- Fixed to the output of a robot joint, it runs back through the hollow motor shaft, guards the leads inside and turns an encoder ring at the rear with the output.
- Datum: its rear end; positions run forward.
- Encoder ring: 15.03 mm bore, from 0 to 10. Two M2 set screws at 6, at 0° and 90°, must hold it without raising burrs that stop it coming off.
- Motor shaft: 16 mm bore, up to 3,000 rpm.
- Grease seal: turns with that shaft, its lip on 15 mm between 83 and 86. At assembly the tube goes in through it, rear end first.
- Gear cup: 15.03 mm bore, from 97 to 103, centred by this part alone.
- Output hub: 14.97 mm bore, from 103 to a stop at 108, a press fit.
- Inside: a bundle of leads 5.2 mm across that twists with the joint, and a rubber bush with a 0.8 mm wall.
- Two in each arm, 400 a year.

A seal lip runs on this tube at up to 3,000 rpm, or 2.4 m/s on a 15 mm diameter. Aluminium would soon wear a groove there. Drawn 42CrMo4 tube is faced to length, hardened and ground, and the one ground diameter serves seal, gear cup, hub and encoder ring.

The outside is 15 mm over the full 108 mm, which leaves 0.5 mm to the motor shaft all round. A 1 mm wall gives a 13 mm bore. With the bush in place 11.4 mm stays open, over twice the bundle, so the leads can twist and slide.

At the rear two flats, 0.25 mm deep and 8 mm long, lie under the set screws. Any mark that a screw leaves stays below the round surface, and the ring still slides off. Being 90° apart, the screws push the ring against one side of the tube and can't rock it. At assembly the seal's lip would catch on the 0.25 mm steps where the flats end. A thin sleeve, put through the motor shaft from the rear, holds the lip clear until the flats are past. Both ends have 0.3 mm chamfers, to start the press fit and spare the leads.

CAD program (build123d, mm):

```python
"""Medium cable tube."""

import math
from functools import cache
from build123d import *

RATIO, EFFICIENCY = 100, 0.7  # gear ratio, and the share of the motor's torque that gear, seals and bearings pass
DRIVE_SIZES = {  # large, medium, small
    "name": ("Large", "Medium", "Small"),
    "gear_mean": (140, 64, 51), "peak": (204, 107, 70),  # N m that the gear bears on average and in starts and stops
    "motor_torque": (1.5, 0.8, 0.5), "watts": (470, 250, 160), "brake_torque": (1.5, 0.8, 0.4),
    "flange_d": (99, 88, 73), "flange_pc": (92, 81, 67), "bolt": (4, 4, 3), "flange_screw": (40, 35, 30), "ring_screw": (18, 16, 12),
    "housing_d": (84, 72, 60), "front": (5, 5, 4), "plate_bolt": (3, 3, 2.5), "plate_rim": (4, 4, 3), "plate_screw": (12, 12, 10),
    "stator_d": (72, 60, 50), "stator_bore": (51, 36, 30), "stack": (20, 14, 12), "end_turn": (3, 4, 4),
    "bearing": (6805, 6804, 6803), "journal": (25, 20, 17), "bearing_d": (37, 32, 26), "bearing_w": (7, 7, 5), "race_d": (28.8, 23.8, 19.9),
    "seal_d": (32, 26, 23), "seal_w": (4, 4, 3), "shoulder": (28, 23, 19.5), "tube_d": (17, 15, 12),
    "tube_bearing": (6704, 6703, 6702), "code_hub": (20, 17, 15), "tube_bearing_d": (27, 23, 21), "tube_seal_d": (23, 21, 18), "code_d": (28, 25, 23),
    "gear_size": (25, 20, 17), "gear_d": (85, 70, 60), "gear_pc": (75, 62, 54), "gear_bolt": (4, 3, 3), "gear_screw": (16, 14, 12),
    "gear_l": (34, 29, 26.5), "spline_w": (10, 7.5, 6.5), "cup_d": (62.5, 50, 42.5), "boss_h": (7, 6, 6),  # the full-length cup
    "roller_d": (79, 66, 56), "ring_bore": (66, 54, 45), "ring_h": (12, 10.5, 8), "static_kn": (20, 14, 7),  # it bears 790, 460 and 195 N m of tilt
    "hub_d": (41, 35, 28), "hub_pc": (32, 27, 21), "hub_bolt": (5, 4, 3), "pin_d": (4, 3, 2.5),
    "sensor_d": (83, 72, 60), "rim_pc": (71, 60, 49.5), "rim_bore": (59, 48, 38), "web_t": (1.4, 1, 1),  # 56 MPa of shear in the web at peak torque
    "brake_d": (58, 50, 42), "brake_w": (14, 14, 13), "brake_pc": (51, 43, 36), "brake_screw": (20, 20, 18),
    "board_d": (70, 70, 58), "board_hole": (16, 16, 12), "post_pc": (44, 44, 36),
    "stator_g": (295, 175, 115), "rotor_g": (195, 65, 40), "spline_g": (190, 110, 75), "flexspline_g": (100, 60, 40), "generator_g": (130, 70, 40),
    "outer_ring_g": (245, 200, 100), "inner_ring_g": (205, 145, 100), "brake_g": (200, 150, 100), "bridge_g": (1.2, 0.7, 0.4),
}
LEAD_ROOM = 2
SPIGOT = 2
SPRING_ROOM = 1.5
PLATE_LIP = 1.5
TUBE_WALL = 1
RIM_T = 8
HUB_T = 6
CAP_DEPTH = 8
CAP_FLOOR = 6
HEAD_SEAT = 1
BOARD_GAP = 3
SET_SCREWS_AT = (0, 90)
TUBE_FLAT = (0.25, 8)


class Drive:
    """One size of drive, with the levels along its axis."""

    def __init__(self, column):
        self.__dict__.update({key: row[column] for key, row in DRIVE_SIZES.items()})
        self.rated = round(self.motor_torque * RATIO * EFFICIENCY)
        self.bearing_z = self.front - self.seal_w - 0.5
        self.wall_z = self.bearing_z - self.bearing_w
        self.stack_z = self.wall_z - 0.5 - self.end_turn
        self.plate_z = self.stack_z - self.stack - self.end_turn - LEAD_ROOM
        self.rear_z = self.plate_z - SPIGOT
        self.brake_z = self.plate_z - self.bearing_w - SPRING_ROOM - PLATE_LIP
        self.encoder_z = self.brake_z - self.brake_w
        self.shaft_z = self.encoder_z - 3.5
        self.head_z = self.encoder_z - CAP_DEPTH - HEAD_SEAT
        self.cap_z = self.encoder_z - CAP_DEPTH - CAP_FLOOR
        self.set_z = self.encoder_z - CAP_DEPTH
        self.board_z = self.cap_z - BOARD_GAP
        self.groove_z = self.wall_z - 2
        self.rim_z = self.rear_z - self.plate_rim
        self.spline_z = self.front + self.spline_w
        self.gear_thread = self.gear_screw - self.spline_w + 1.5
        self.ring_z = self.spline_z + self.gear_bolt + 0.5 + SPIGOT
        self.flange_z = self.ring_z + self.ring_h
        self.cup_z = self.front + self.gear_l
        self.output_z = self.cup_z + RIM_T
        self.plate_pc = (self.housing_d + self.stator_d) / 2
        self.boss_d = self.brake_d + 2
        self.head_d = self.code_d + 9
        self.pilot_d = self.rim_bore + 4
        self.shaft_bore = self.tube_d + 1
        self.generator_bore = self.journal - 1.5
        self.flats = self.journal - 1.5
        self.encoder_bore = self.journal - 2
        self.tube_l = self.cup_z + HUB_T - 1 - self.cap_z


LARGE, MEDIUM, SMALL = (Drive(column) for column in range(3))


def broken(points):
    """An outline of (radius, z), in which a third figure chamfers that corner."""
    out = []
    for k, (r, z, *size) in enumerate(points):
        for other in (points[k - 1], points[(k + 1) % len(points)]) if size else ():
            share = size[0] / math.dist(other[:2], (r, z))
            out.append((r + (other[0] - r) * share, z + (other[1] - z) * share))
        out += [] if size else [(r, z)]
    return out


def profile(points):
    """A half section, to revolve about Z."""
    return Face(Wire.make_polygon([(r, 0, z) for r, z in broken(points)]))


def tube_outline(d):
    bore, outside = d.tube_d / 2 - TUBE_WALL, d.tube_d / 2
    return [(bore, 0, 0.3), (outside, 0, 0.3), (outside, d.tube_l, 0.3), (bore, d.tube_l, 0.3)]


@cache
def cable_tube(d):
    """Ground steel, pressed into the sensor's hub. It centres the flexspline, carries the inner seal's lip, guards the cables and brings the output's angle back to the encoder."""
    with BuildPart() as part:
        revolve(profile(tube_outline(d)), Axis.Z)
        with Locations([Rot(0, 0, angle) * Pos(d.tube_d / 2 - TUBE_FLAT[0], 0, 0) for angle in SET_SCREWS_AT]):  # flats for the code ring's set screws
            Box(1, d.tube_d, TUBE_FLAT[1], align=(Align.MIN, Align.CENTER, Align.MIN), mode=Mode.SUBTRACT)
    return part.part


result = cable_tube(MEDIUM)
```
